Four bumper rods keep a drifting sewer float in mid-pipe, and each needs a joint at the end of a horizontal 10 mm square tube. The joint's axis is within 6° of upright and crosses the tube's axis, which is the datum for heights. A draw bolt with a 15 mm head turns inside the part. It carries the 10 mm coated rod, whose axis lies 11 mm below datum, and pulls it upward. Above, a cap of 22 mm diameter meets the part in 36 radial teeth of 60° included angle, their pitch plane 11 mm above datum. The rod must swing through 60° between firm ends, and lock every 10°. A touch on the pipe wall puts 12 N m about the axis, while a hand-tight nut clamps with 1.25 kN. The joint works in silty sewage, and four are needed a year.

This is a sleeve with teeth on top and an opening for the rod below. I turn it from 20 mm stainless bar, so the outside needs no cut, and it can be welded to its tube. A 15.2 mm bore gives the bolt's head 0.2 mm of play and leaves a 2.4 mm wall.

Two slots, 10.5 mm wide and 60° apart, cross in the foot. At this diameter they run into one another, so the rod swings freely from one to the other, and the two legs that remain stop it at each end. The extra 0.5 mm lets the coated rod slide. The slots' roof is 6 mm below datum, exactly at the top of the rod, so the bolt clamps the rod against it.

The 36 milled teeth give the 10° steps. At a mean radius of 8.8 mm, 12 N m makes 1.36 kN, which lifts the cap with 0.8 kN. The nut's 1.25 kN holds it down.

The part in build123d (millimetres):

```python
"""Rod holder. Its origin is where its own axis crosses the square tube's; two crossing slots in its foot bound the rod's swing, and the rod is drawn against their roof."""

from math import asin, radians, tan
from build123d import *

HOLDER_D = 20
HOLDER_BELOW = 16
LOCK_D = 22
LOCK_Z = 11
TEETH = 36
TOOTH_ANGLE = 60
TOOTH_CREST = 0.4
ROD_D = 10
ROD_DROP = 11
ROD_PLAY = 0.5  # the rods slide through draw bolt and holder with their powder coat on
ROD_SWING = 60
SWIVEL_HEAD_D = 15
SWIVEL_PLAY = 0.2
FAR = (0, 1, 0)
HANGING = (Align.CENTER, Align.CENTER, Align.MAX)


def outline(corners, plane=Plane.XY):
    """A sketch through (x, y) or (x, y, corner radius)."""
    with BuildSketch(plane) as flat:
        Polygon(*[c[:2] for c in corners], align=None)
        for c in corners:
            if len(c) > 2:
                fillet(flat.vertices().sort_by_distance((c[0], c[1], 0))[0], c[2])
    return flat.sketch


def turned(profile, mode=Mode.ADD):
    """Revolves (radius, z) corners about z in the piece that is being built."""
    revolve(outline(profile, Plane.XZ), Axis.Z, mode=mode)


HOLDER_ROOF, HOLDER_TOP, HOLDER_BORE = ROD_D / 2 - ROD_DROP, LOCK_Z + TOOTH_CREST, SWIVEL_HEAD_D + SWIVEL_PLAY
TOOTH_SLOPE = tan(asin(tan(radians(90 / TEETH)) / tan(radians(TOOTH_ANGLE / 2))))  # the floors of all gaps meet on the axis, in the pitch plane


def tooth_gaps(pitch_plane):
    """Cuts a ring of Hirth teeth in the piece that is being built."""
    floor, depth = Vector(1, 0, -TOOTH_SLOPE).normalized(), 2
    flank = depth * tan(radians(TOOTH_ANGLE / 2))
    gap = extrude(outline([(0, 0), (flank, depth), (-flank, depth)], Plane(floor * (HOLDER_BORE / 2 - 1), x_dir=FAR, z_dir=floor)), (LOCK_D - HOLDER_BORE) / 2 + 2, mode=Mode.PRIVATE)
    with Locations(pitch_plane):
        with PolarLocations(0, TEETH):
            add(gap, mode=Mode.SUBTRACT)


with BuildPart() as holder:
    turned([(HOLDER_BORE / 2, -HOLDER_BELOW), (HOLDER_D / 2 - 0.5, -HOLDER_BELOW), (HOLDER_D / 2, 0.5 - HOLDER_BELOW), (HOLDER_D / 2, HOLDER_TOP), (HOLDER_BORE / 2, HOLDER_TOP)])
    with Locations(*[Location((0, 0, HOLDER_ROOF), (0, 0, k * ROD_SWING / 2)) for k in (-1, 1)]):
        Box(2 * HOLDER_D, ROD_D + ROD_PLAY, HOLDER_BELOW, align=HANGING, mode=Mode.SUBTRACT)
    tooth_gaps(Pos(0, 0, LOCK_Z))

result = holder.part
```
